The front of a humanoid's torso needs an outer shell that takes knocks and gives the chest its form. Heights are from the torso's underside, depths from the waist axis.

- Front cover behind it: flat face 102 ahead, 178 wide, up to 268 high at its sides and 284 in the middle. From there it slopes back to the torso's full 246 width at 78.
- A lamp, 30 by 20, on that cover at height 257 shines forward through a trim piece. The trim spans heights 212 to 292, is up to 78 wide and 3.9 thick, and stands 1 mm proud.
- Two M4 cap screws at 62 each side, height 312, must be reached from the front.
- Guards on the cover's lower corners, up to height 176, stay visible.
- The neck rises at 328.
- It need not seal. 100 a year.

At 100 a year, a large shell with bevels, recesses and a fitted back is a print. PA12 takes knocks and paint. I glue it to the front cover, whose form, with 0.15 of clearance, is cut out of its back.

The front stands at 115. With a 3 mm skin that leaves a hollow of 10 over most of the cover's face, which a blow has to use up first. Behind the trim it is 7 at most, and above height 250 it narrows as the chest curves back: at the face's top edge under 2 is left, and none behind the trim, so a blow there goes straight into the cover. Wide bevels run down both sides, up to 31 by 27. Thin wings, 3.4 thick, wrap up to 22 mm around the torso's sides between heights 203 and 292, and hide the joint there.

Around the trim the material is left 6 thick, so its 3 mm recess leaves a full skin up to height 280. Above that the cover's form cuts in from behind and leaves as little as 1.3, at 284; there the shield lies on the cover, which backs it. Behind the trim a 34 by 24 window passes the lamp's light. Two 9 mm holes let the cover's screws, with 7 mm heads, be undone with the shield in place.

The model, in CadQuery:

```python
"""Chest shield."""

import math
import cadquery as cq

TORSO_HEIGHT = 328
WALL = 3  # of the printed shells


def outline(workplane, points):
    """A closed wire through corners (u, v) or (u, v, radius)."""
    corners = [cq.Vector(*p[:2]) for p in points]
    runs = []
    for k, (p, here) in enumerate(zip(points, corners)):
        if len(p) < 3 or not p[2]:
            runs.append([here])
            continue
        back, on = (corners[k - 1] - here).normalized(), (corners[(k + 1) % len(points)] - here).normalized()
        half = back.getAngle(on) / 2
        reach, rise = p[2] / math.tan(half), p[2] / math.sin(half) - p[2]
        runs.append([here + back * reach, here + (back + on).normalized() * rise, here + on * reach])
    sketch = workplane.moveTo(runs[0][0].x, runs[0][0].y)
    for k, run in enumerate(runs):
        if k:
            sketch = sketch.lineTo(run[0].x, run[0].y)
        if len(run) == 3:
            sketch = sketch.threePointArc((run[1].x, run[1].y), (run[2].x, run[2].y))
    return sketch.close()


def oblong(u0, u1, v0, v1, r=0):
    return [(u0, v0, r), (u1, v0, r), (u1, v1, r), (u0, v1, r)]


def both_sides(points):
    """An outline from its right half."""
    return [*points, *((-p[0], *p[1:]) for p in reversed(points) if p[0])]


def pad_x(points, start, end):
    """Extrudes an outline (y, z) between two values of x."""
    return outline(cq.Workplane("YZ", origin=(start, 0, 0)), points).extrude(end - start)


def pad_y(points, start, end):
    """Extrudes an outline (x, z) between two values of y."""
    return outline(cq.Workplane("XZ", origin=(0, end, 0)), points).extrude(end - start)


SECTION_COUNTS = (10, 12, 14, 16, 20, 24, 30, 36)  # lofts through so many sections run without ripples


def even(rows, step=14):
    """Rows at even steps, on curves that pass through the given ones and never overshoot them."""
    steps = [math.hypot(b[0] - a[0], max(abs(v - u) for u, v in zip(a[1:4], b[1:4]))) for a, b in zip(rows, rows[1:])]
    rates = [[(v - u) / h for u, v in zip(a, b)] for a, b, h in zip(rows, rows[1:], steps)]
    slopes = [rates[0], *([2 * p * q / (p + q) if p * q > 0 else 0 for p, q in zip(a, b)] for a, b in zip(rates, rates[1:])), rates[-1]]
    out, count = [], next(n for n in SECTION_COUNTS if n >= sum(steps) / step)
    for i in range(count):
        s, k = i * sum(steps) / (count - 1), 0
        while k < len(steps) - 1 and s > steps[k]:
            s, k = s - steps[k], k + 1
        t, h = s / steps[k], steps[k]
        out.append([(1 + 2 * t) * (1 - t) ** 2 * a + t * (1 - t) ** 2 * h * p + t * t * (3 - 2 * t) * b + t * t * (t - 1) * h * q
                    for a, b, p, q in zip(rows[k], rows[k + 1], slopes[k], slopes[k + 1])])
    return out


TORSO_HALF, TORSO_DEEP = 123, 76
EAVES, RIDGE_HALF = 298, 58
COVER_GAP = 2
COVER_Y = TORSO_DEEP + COVER_GAP
FRONT_Y = -102
SHIELD_Y = -115
COVER_SPOTS = [(62, 312), (-62, 312)]
CORNER_R = 14

TORSO_OUTLINE = both_sides([(TORSO_HALF, 0, CORNER_R), (TORSO_HALF, EAVES, 8), (RIDGE_HALF, TORSO_HEIGHT, 12)])
FRONT_FACE = both_sides([(89, 36, 8), (89, 268, 6), (52, 284, 8)])
GUARD_FROM, GUARD_TO = cq.Vector(89, FRONT_Y), cq.Vector(TORSO_HALF, -COVER_Y)


def tray(gap):
    """The front cover's body, from the frame's outline to its face, moved forward by a gap."""
    ends = [outline(cq.Workplane("XZ", origin=(0, y - gap, 0)), points).val() for points, y in ((TORSO_OUTLINE, -COVER_Y), (FRONT_FACE, FRONT_Y))]
    return cq.Workplane(obj=cq.Solid.makeLoft(ends, True))


def guard_plane(side):
    way = (GUARD_TO - GUARD_FROM).normalized()
    return cq.Plane(origin=(side * GUARD_FROM.x, GUARD_FROM.y, 0), xDir=(way.x, side * way.y, 0), normal=(side * way.y, -way.x, 0))


def guard_outline(side, more=0):
    wide = (GUARD_TO - GUARD_FROM).Length
    return [(side * u, v, 2) for u, v in ((1.5 - more, 40 - more), (wide / 2, 27 - more), (wide - 1.5 + more, 46 - more), (wide - 1.5 + more, 176 + more), (1.5 - more, 128 + more))]


SHIELD = [(52, 50, -104.5, 5, 1.5), (57, 58, -110, 10, 7), (68, 65, SHIELD_Y, 17, 12), (112, 86, SHIELD_Y, 18, 12), (160, 106, SHIELD_Y, 16, 17), (200, 127, SHIELD_Y, 31, 27),
          (250, 127, SHIELD_Y, 31, 27), (275, 127, -110, 24, 23), (295, 125, -102, 16, 16), (313, 92, -91, 12, 8), (326, 64, -82, 6, 2)]
LAMP_Z = 257
SHIELD_SLOTS = [cq.Plane(origin=(s * 88.5, -106, 130), xDir=(s * 3, 0, 8), normal=(s * 8, -10, -3)) for s in (1, -1)]  # in the bevels
NECKLINE = both_sides([(33, 317, 3), (44, 332)])
BEZEL = both_sides([(11, 212, 2), (39, 262, 4), (34, 292, 3)])


def on_shield(points, start, end):
    """An outline laid on the curve of the chest, between two depths."""
    curve = [(SHIELD_Y, 200), (SHIELD_Y, 262, 110), (-101, 298)]
    layer = [(p[0] + start, *p[1:]) for p in curve] + [(p[0] + end, *p[1:]) for p in reversed(curve)]
    return pad_y(points, -130, -90).intersect(pad_x(layer, -60, 60))


def shield_loft(rows, back):
    sections = [outline(cq.Workplane("XY", origin=(0, 0, z)), both_sides([(w - wide, front, 5), (w, front + deep, min(5, deep)), (w, back)])).val()
                for z, w, front, wide, deep in even(rows, 11)]
    return cq.Workplane(obj=cq.Solid.makeLoft(sections))


def grown(points, more):
    """An outline moved out from its middle."""
    middle = cq.Vector(sum(p[0] for p in points) / len(points), sum(p[1] for p in points) / len(points))
    out = []
    for u, v, r in points:
        corner = cq.Vector(u, v)
        corner = corner + (corner - middle).normalized() * more
        out.append((corner.x, corner.y, r))
    return out


back = -COVER_Y - 0.2
room = shield_loft([(z, w - WALL - 1, front + WALL, wide - 2, deep - 1.5) for z, w, front, wide, deep in SHIELD[2:-2]], back + 2)
room = room.cut(on_shield(grown(BEZEL, 5), -8, 2 * WALL))

part = shield_loft(SHIELD, back).cut(room)
for s in (1, -1):
    part = part.union(pad_x([(back - 5, 203), (-56, 203, 3), (-62, 292, 6), (back - 5, 292)], s * (TORSO_HALF + 2) - 1.7, s * (TORSO_HALF + 2) + 1.7))
part = part.cut(tray(0.15))
for side in (1, -1):
    part = part.cut(outline(cq.Workplane(guard_plane(side)).workplane(offset=-1), guard_outline(side, 0.3)).extrude(4))
part = part.cut(on_shield([(x + math.copysign(0.2, x), z + math.copysign(0.2, z - 250), r) for x, z, r in BEZEL], -8, 3))
part = part.cut(pad_y(NECKLINE, -120, -70))
part = part.cut(pad_y(oblong(-17, 17, LAMP_Z - 12, LAMP_Z + 12, 2), -120, -90))
for place in SHIELD_SLOTS:
    part = part.cut(outline(cq.Workplane(place).workplane(offset=-1), oblong(-11, 11, -1.5, 1.5, 1.4)).extrude(4))
part = part.cut(cq.Workplane("XZ", origin=(0, -COVER_Y - WALL, 0)).pushPoints(COVER_SPOTS).circle(9 / 2).extrude(30))

result = part
```
